The upper bearing of a turning column needs a cover that clamps its outer ring and keeps solvent out.

Take the bearing's top face as zero. The bearing is a 6008, 40 × 68 × 15, and stands 0.1 proud of the seat around it. The housing's recess above is Ø85 and 15 deep. It has three M4 threads on radius 38, at 0°, 120° and 240°.

On the bearing's inner ring lies a circlip 1.75 thick, whose ears reach a radius of 26.3; it turns with the column. A plastic tube, Ø45 outside, rests on the circlip. It turns too, and rises by up to 11 at each station.

If somebody lifts the machine by its head, up to 220 N pulls upward through this part. Drips run down the tube. 200 a year.

The cap has to press on a still ring while a circlip and a tube turn inside it. It is turned from thick 6061 aluminium tube and anodised, with the screw holes drilled in a jig.

The outside is Ø84.8, for the Ø85 recess. The underside bears on the outer ring from Ø60 outward. Inside that a pocket 3 deep clears the circlip, 1.75 thick. The bearing stands 0.1 proud, so the screws clamp the ring before the cap meets the housing.

Above the pocket the bore closes to Ø45.6, which leaves 0.3 round the tube. The cap is 14 high. With the tube raised by 11, its end is at 12.75 and still 1.25 inside the cap, so the ring gap stays at 0.3.

That gap does not keep solvent out. Drips that run down the tube run straight into it and on to the bearing, and the cap's top lies 1 below the housing's rim, so what falls there gathers and drains in too. No shape of the cap stops what runs down the tube, so the tube's designer is asked for a drip ring: FKM rubber 3 thick, bore 44, pushed tight on the tube with its underside at 20 when the tube is down. At Ø95 outside it overhangs the Ø88.9 housing by 3 all round, and drips fall clear of it. It is pushed up from the tube's lower end, a little past its place, and drawn back down, so that its edge hangs lower than its bore and liquid doesn't creep back along its underside. The cap keeps its plain shape, but it needs this ring above it to keep solvent out. The model doesn't have the drip ring yet, and the tube must get it before the cap is made.

Three 4.5 holes take the M4 screws. A lift of 220 N puts 73 N on each.

CAD program (build123d, mm):

```python
"""Bearing cap. Holds the upper bearing's outer ring and shields it; the guide tube dips into it"""

import math
from build123d import *

def polar(radius, angle, centre=(0, 0)):
    return (centre[0] + radius * math.cos(math.radians(angle)), centre[1] + radius * math.sin(math.radians(angle)))


CLEAR = {3: 3.4, 4: 4.5, 5: 5.5, 6: 6.6}  # clearance holes
CAP_D, CAP_H = 85, 14
CAP_SCREWS = [polar(38, a) for a in range(0, 360, 120)]
TUBE_D = 45


def profile(*points):
    """Half section (radius, z) of a turned piece."""
    with BuildSketch(Plane.XZ) as section:
        with BuildLine():
            Polyline(*points, close=True)
        make_face()
    return section.sketch


def boss(d, z0, z1, places=((0, 0),), plane=Plane.XY, mode=Mode.ADD):
    with Locations(*(plane.location * Pos(x, y, (z0 + z1) / 2) for x, y in places)):
        Cylinder(d / 2, abs(z1 - z0), mode=mode)


def holes(d, places, plane=Plane.XY, reach=5):
    """Holes through a sheet that lies within reach of the plane."""
    boss(d, -reach, reach, places, plane, Mode.SUBTRACT)


r, bore = CAP_D / 2 - 0.1, TUBE_D / 2 + 0.3
with BuildPart() as cap:
    revolve(profile((30, 0), (r - 0.5, 0), (r, 0.5), (r, CAP_H - 0.5), (r - 0.5, CAP_H), (bore + 0.5, CAP_H), (bore, CAP_H - 0.5), (bore, 3), (30, 3)), Axis.Z)
    holes(CLEAR[4], CAP_SCREWS, reach=CAP_H)

result = cap.part
```
